Two swinging links carry the cutter of a robotic mower. Each turns at its front end on one long pin, which this brief covers.

Datum: the pin's middle, y along it.
- Two plastic walls hold the pin in reamed 6 mm holes. Their faces lie between y 49.9 and 53.3 on each side.
- The link's eyes, also reamed to 6 mm, fill y 34 to 49 on each side.
- The pin is pushed in from one side of the mower through an 8 mm hole. Afterwards its ends can be reached only from below.
- Room for its ends: to y ±60.
- It must stay in place under vibration, and come out for repair.
- Play in the holes about 0.05 mm.
- Load: 250 N across the pin, half at each pair of eye and wall.
- Wet grass and fertiliser.
- 120,000 a year, at the lowest price.

The holes fix the diameter at 5.95 mm. It is ample: 125 N acting 10 mm from the wall's middle bends the pin to about 60 MPa. Stainless 304 stands the wet grass, and its wire can be formed cold.

What is left to choose is how the pin stays in. A thread would need a tool at an end that is hard to reach. I roll a groove near each end instead, for a size 5 spring clip, which is pushed on from below and prised off again. With two like ends the pin can't go in the wrong way round.

The grooves start 54.2 mm from the middle, which leaves the clips at least 0.9 mm from the walls. Each groove is 0.75 mm wide for a 0.7 mm clip, with 1.25 mm of full pin outside it. Chamfered ends help the pin find the far hole. Forming from wire wastes almost nothing, which counts at this price.

The model, in CadQuery:

```python
"""Front pin. Origin at its middle; it is drawn along z, which is the brief's y."""

import cadquery as cq

PIN_D = 6
PIN_PLAY = 0.05  # in reamed holes: the cutter hangs level within 0.3 degrees
PIN_HALF = (54.2, 42.7)  # from the middle to the inner faces of the clips: on this pin, and on the one at the links' rear end


def pin_profile(half):
    """(diameter, z) along half a link pin, from its middle; the groove takes a DIN 6799 clip of size 5."""
    d = PIN_D - PIN_PLAY
    return [(d, half), (5, half), (5, half + 0.75), (d, half + 0.75), (d, half + 2), (d - 1, half + 2.5)]


half = PIN_HALF[0]

side = pin_profile(half)
pin = (
    cq.Workplane("XZ")
    .polyline([(0, -side[-1][1]), *[(d / 2, -z) for d, z in side[::-1]], *[(d / 2, z) for d, z in side], (0, side[-1][1])])
    .close()
    .revolve(360, (0, 0, 0), (0, 1, 0))
)

result = pin
```
